At the centre of a robot joint's circuit board, a slowly turning wire tube ends, and its four wires come out to be tied down. The part wanted here steadies the tube through a ball bearing 15 mm across and 4 wide, keeps the wires off the tube's turning mouth, and gives them an anchor that bears a 20 N pull. Heights count from the board's top face: the bearing lies from -4.1 to -0.1, the mouth, bore 8, at -0.1, and an encoder ring turns at -4.6. The board is 1.6 thick, with an 18 mm hole on the tube's axis and two 2.6 mm holes 11.5 from it, at 55° to either side of the part's centre line. Each year 12,000 are built.

A bearing seat, a guard and a cable anchor in one piece, 12,000 times a year: that is a moulding, here in PA6-GF30 for stiffness.

A ring hangs through the board's hole down to the bearing's lower face, 0.5 mm above the encoder ring. Its seat is 15.2 mm, so the bearing is glued in with 0.1 mm all round and moulding scatter doesn't squeeze it. Two ears on the board take tapping screws from below.

A lip with a 7.6 mm opening covers the edge of the tube's 8 mm mouth, 0.6 mm above it. The wires rub on still plastic instead.

A bridge crosses the ring and carries a post with a 1.2 mm hook for the cable tie. A 20 N pull on its 16 mm span bends the 3 by 2.8 mm section at about 20 MPa. The lip ends under the bridge; beneath the hook the ring is open, so a plain two-part mould reaches the hook's underside without a slide.

The model, in build123d:

```python
"""Small cable support."""

import math
from collections import namedtuple
from types import SimpleNamespace
from build123d import *

RATIO, EFFICIENCY = 101, 0.8  # 200 teeth on the fixed flexspline, 202 on the circular spline
MOULDED_BOND = 0.1
LEAD = 0.5  # lead-in chamfer
DRAFT = math.tan(math.radians(1.5))


class Sizes(SimpleNamespace):
    """The sizes of one joint. Its axis is z, from the output to the lid; its neck points along x."""

    __hash__ = object.__hash__


Bearing = namedtuple("Bearing", "number bore_r split_r r w")
LARGE = Sizes(
    name="Large", r=58, neck_r=56.5, blend=6, seam=-69.5, mouth=-62.3, neck=68.5, collar=7.1,
    rim=40, rim_slope=20, top=68, top_slope=4, top_r=55, top_round=6, post_r=49, posts=(45, 135, 225, 315),
    # housing walls and seats
    wall=2.7, floor=-23.5, floor_t=6.5, sleeve_t=3, hub_r=22, window=(30, -10, 32),
    # size 25 strain wave gear and its crossed roller bearing
    gear_r=55, race_r=45.5, race_w=19, brim_t=3.5, spline_z=-59.5, spline_r=42.5, spline_t=10, teeth_r=32,
    screw=4, screws=12, outer_r=51, inner_r=37.5, outer_l=30, inner_l=25, inner_seat=-64,
    # frameless motor, shaft and wire tube
    stator_r=42.5, gap_r=26, magnet_r=21, stack_z=-11, stack_l=18, coil_l=5, lead_r=38,
    bearing=Bearing("6805", 12.5, 14.4, 18.5, 7), land_r=14, preload=100, snap_r=19.1, snap_t=1.5, seal_r=16, seal_w=4,
    nose_r=11, cam_flat=10.4, tip_r=10, bore_r=9, clip_r=10.5, clip_t=1.2,
    tube_r=8, tube_bore=13, tube_boss=0, steady=Bearing("6702", 7.5, 8.4, 10.5, 4),
    # brake, encoders and drive board
    pin_r=35, star_hub=15, arm_root=5.4, arm_blend=6, pole_pairs=64, ring_r=28, board_r=53, board_flat=40, board_notch=38, plate_flat=43.5,
    disc_r=15.5, disc_t=0.5, disc_free=1.4, disc_fitted=0.9,  # 260 N: the star slips at 2.4 N m, which is 240 N m at the joint
    pegged={"J8": (21.6, 10.5, 206)}, tube_tails=(29, 24), neck_tails=(25, 21), torque_constant=0.135, amps=11, gear_average=140, peak=150)
SMALL = Sizes(
    name="Small", r=38.5, neck_r=37.5, blend=6, seam=-49.5, mouth=-48.4, neck=50.2, collar=8,
    rim=28, rim_slope=18, top=57, top_slope=0, top_r=36.5, top_round=11, post_r=29.5, posts=(60, 180, 300),
    # housing walls and seats
    wall=2.5, floor=-18.5, floor_t=6, sleeve_t=2.5, hub_r=16, window=(24, -8, 26),
    # size 14 strain wave gear and its crossed roller bearing
    gear_r=35, race_r=27.5, race_w=16, brim_t=2.5, spline_z=-45.5, spline_r=25, spline_t=6.5, teeth_r=18,
    screw=3, screws=8, outer_r=32, inner_r=22, outer_l=25, inner_l=20, inner_seat=-51.5,
    # frameless motor, shaft and wire tube
    stator_r=25, gap_r=15.5, magnet_r=12, stack_z=-7.5, stack_l=10, coil_l=3.5, lead_r=22,
    bearing=Bearing("6803", 8.5, 9.95, 13, 5), land_r=9.5, preload=40, snap_r=13.4, snap_t=1, seal_r=11, seal_w=3,
    nose_r=7.5, cam_flat=7.05, tip_r=7, bore_r=6, clip_r=7.15, clip_t=1,
    tube_r=5.5, tube_bore=8, tube_boss=2, steady=Bearing("6700", 5, 5.7, 7.5, 4),
    # brake, encoders and drive board
    pin_r=21, star_hub=11, arm_root=3.5, arm_blend=3, pole_pairs=32, ring_r=15, board_r=33.5, board_flat=24, board_notch=25, plate_flat=26.5,
    disc_r=11, disc_t=0.3, disc_free=0.8, disc_fitted=0.5,  # 55 N: the star slips at 0.36 N m, which is 36 N m at the joint
    pegged={"J1": (15.6, 10.9, 215), "J2": (22, -4.8, 0)}, tube_tails=(22, 20), neck_tails=(24, 19), torque_constant=0.09, amps=2.5, gear_average=14, peak=28)
PLATE_T = 4.5
DECK_T = 5
PILOT_L = 1.5
WAVE_T = 0.8
CLIP_SHOULDER = 1.1
TIP_GAP = 0.8
BOARD_POST = 25
LID_POST = 10
ENCODER_POST = 12
BOARD_T = 1.6
STAR_T = 1.5
STAR_GAP = 0.5
LINING_T = 0.5
CLUTCH_T = 0.8
SUPPORT_WALL = 1.4
SUPPORT_EARS = (-55, 55)
EAR_R = 2.4
EAR_H = 5.5
GUARD_LIP = 0.2
BRIDGE_W, BRIDGE_H, TIE_BAR, TIE_W, TIE_GAP, TIE_HOOK = 3, 2.8, 3.5, 3, 2, 1.2
LEDGE_BLEND, LEDGE_LIFT, SHUT_OFF = 0.7, 0.15, math.tan(math.radians(3))
TIE_TOP = TIE_BAR - 2 * TIE_W * SHUT_OFF
POLE_PAIR = 2.56
TRACK_SPAN = 3.6
SENSOR_GAP = 1.4
RING_T = 2
for j in (LARGE, SMALL):
    j.floor_top = j.floor + j.floor_t
    j.race_top = j.floor - j.brim_t
    j.spline_top = j.spline_z + j.spline_t
    j.cam_z, j.cam_top = j.spline_z + 1, j.spline_top + 0.5
    j.clip_groove, j.snap_groove = j.clip_t + 0.1, j.snap_t + 0.1
    j.nose_z = j.cam_z - j.clip_groove - CLIP_SHOULDER
    j.tip_seal_z = j.nose_z - j.seal_w
    j.tip_z = j.tip_seal_z + TIP_GAP
    j.track_r = j.bearing.bore_r - 0.5
    j.front_z = j.floor_top - 0.5 - j.bearing.w
    j.wave_z = j.front_z - WAVE_T
    j.seal_z = j.wave_z - LEAD - j.seal_w
    j.hub_z = j.seal_z - 2
    j.stack_top = j.stack_z + j.stack_l
    j.plate_z = j.stack_top + j.coil_l + 2
    j.sleeve_top = j.plate_z + PILOT_L
    j.post_z = j.sleeve_top + PLATE_T
    j.deck = j.post_z + DECK_T
    j.rear_z = j.deck - 3 - j.bearing.w
    j.star_z = j.deck + STAR_GAP
    j.clutch_z, j.disc_z = j.star_z - LINING_T - CLUTCH_T, j.star_z + STAR_T + LINING_T + CLUTCH_T
    j.clutch_r, j.clip_z = j.disc_r + 0.5, j.disc_z + j.disc_fitted
    j.shaft_top = j.deck + ENCODER_POST - SENSOR_GAP
    j.sensor_r = j.pole_pairs * POLE_PAIR / math.tau - TRACK_SPAN / 2
    j.tube_step, j.ring_z = j.shaft_top + 0.5, j.deck + ENCODER_POST + BOARD_T + SENSOR_GAP
    j.steady_z = j.ring_z + RING_T + 0.5
    j.tube_top = j.steady_z + j.steady.w
    j.support_r, j.tie_r = j.steady.r + SUPPORT_WALL, j.plate_flat - 3
    j.board_z = j.post_z + BOARD_POST
    j.lid_seat = j.board_z + BOARD_T + LID_POST
    j.rated = min(round(j.torque_constant * j.amps * RATIO * EFFICIENCY), j.gear_average)  # the motor's lasting torque, or the gear's highest average
UP = (Align.CENTER, Align.CENTER, Align.MIN)
OUTWARD = (Align.MIN, Align.CENTER)


def spoke(angle, r, z=0):
    return Rot(0, 0, angle) * Pos(r, 0, z)


def from_above(angles, r, z):
    return [spoke(a, r, z) for a in angles]


Blend = namedtuple("Blend", "radius")  # of a hollow corner


def set_back(before, corner, after):
    """The two points at which a corner's chamfer or blend leaves its sides."""
    size, tip = corner[2], Vector(*corner[:2])
    sides = [(Vector(*other[:2]) - tip).normalized() for other in (before, after)]
    if isinstance(size, Blend):
        size = size.radius / math.tan(math.radians(sides[0].get_angle(sides[1]) / 2))
    return [tuple(tip + side * size)[:2] for side in sides]


def with_neighbours(profile):
    return zip(profile[-1:] + profile[:-1], profile, profile[1:] + profile[:1])


def chamfered(profile):
    """The corners of a closed profile; a third value at a corner is its chamfer, or its Blend."""
    return [point for before, corner, after in with_neighbours(profile) for point in (set_back(before, corner, after) if corner[2:] else [corner])]


def turn(profile, mode=Mode.ADD, at=Location()):
    """Revolves a profile of (radius, z) about the z axis of at."""
    blends = [corner for corner in profile if isinstance(corner[-1], Blend)]
    with BuildSketch(Plane(at * Plane.XZ.location)) as half:
        with BuildLine():
            Polyline(*chamfered([corner[:2] if corner in blends else corner for corner in profile]), close=True)
        make_face()
        for r, z, blend in blends:
            fillet(half.vertices().sort_by_distance((r, z, 0))[0], blend.radius)
    revolve(half.sketch, Axis(at.position, Plane(at).z_dir), mode=mode)


def support_screws(j):
    return from_above(SUPPORT_EARS, j.support_r + EAR_R + 0.2, 0)


def support_roof(j):
    """The top of the cable support's ring, above the drive board."""
    return j.tube_top - j.board_z - BOARD_T + 0.6 + SUPPORT_WALL


def bridge_top(j):
    return support_roof(j) - SUPPORT_WALL + BRIDGE_H


j = SMALL

seat, low, roof = j.steady.r + MOULDED_BOND, j.steady_z - j.board_z - BOARD_T, support_roof(j)
ledge, opening, flange = low + j.steady.w + LEDGE_LIFT, j.steady.r - 0.7, j.support_r + 0.7
under, deck, span = roof - SUPPORT_WALL, bridge_top(j), j.steady.r + 0.5
with BuildPart() as part:
    with BuildSketch():
        Circle(flange)
        with Locations(*[place * Pos(-1, 0) for place in support_screws(j)]):
            SlotCenterToCenter(2, 2 * EAR_R)
    extrude(amount=roof, taper=1)
    with Locations(*support_screws(j)):
        Cone(EAR_R - 0.1, EAR_R - 0.2, EAR_H, align=UP)
        Cone(0.92, 0.86, EAR_H, align=UP, mode=Mode.SUBTRACT)
    turn([(0, low), (j.support_r + low * DRAFT, low), (j.support_r, 0), (0, 0)])
    turn([(0, low), (seat, low), (seat, ledge, Blend(LEDGE_BLEND)), (opening, ledge), (opening - (roof - ledge) * DRAFT, roof), (0, roof)], Mode.SUBTRACT)
    with BuildSketch(Plane.XY.offset(under)) as lip:
        Circle(j.steady.r)
        Circle(j.tube_bore / 2 - GUARD_LIP, mode=Mode.SUBTRACT)
        split(bisect_by=Plane.YZ.offset(TIE_GAP + BRIDGE_W / 2), keep=Keep.BOTTOM)
    extrude(lip.sketch, SUPPORT_WALL, dir=(0, 0, 1))
    with BuildSketch(Plane.YZ.offset(TIE_GAP)) as bridge:
        half = [(span, under), (span, roof), (span - 2, deck), (TIE_BAR / 2, deck), (TIE_TOP / 2, deck + TIE_W)]
        Polygon(*half, *[(-y, z) for y, z in half[::-1]], align=None)
        fillet([v for v in bridge.vertices() if abs(v.Y - deck) < 0.01], 0.6)
    extrude(bridge.sketch, BRIDGE_W, dir=(1, 0, 0))
    with Locations((TIE_GAP, 0, deck + TIE_W)):
        Box(BRIDGE_W + TIE_HOOK, TIE_TOP, SUPPORT_WALL, align=(*OUTWARD, Align.MIN))

result = part.part
```
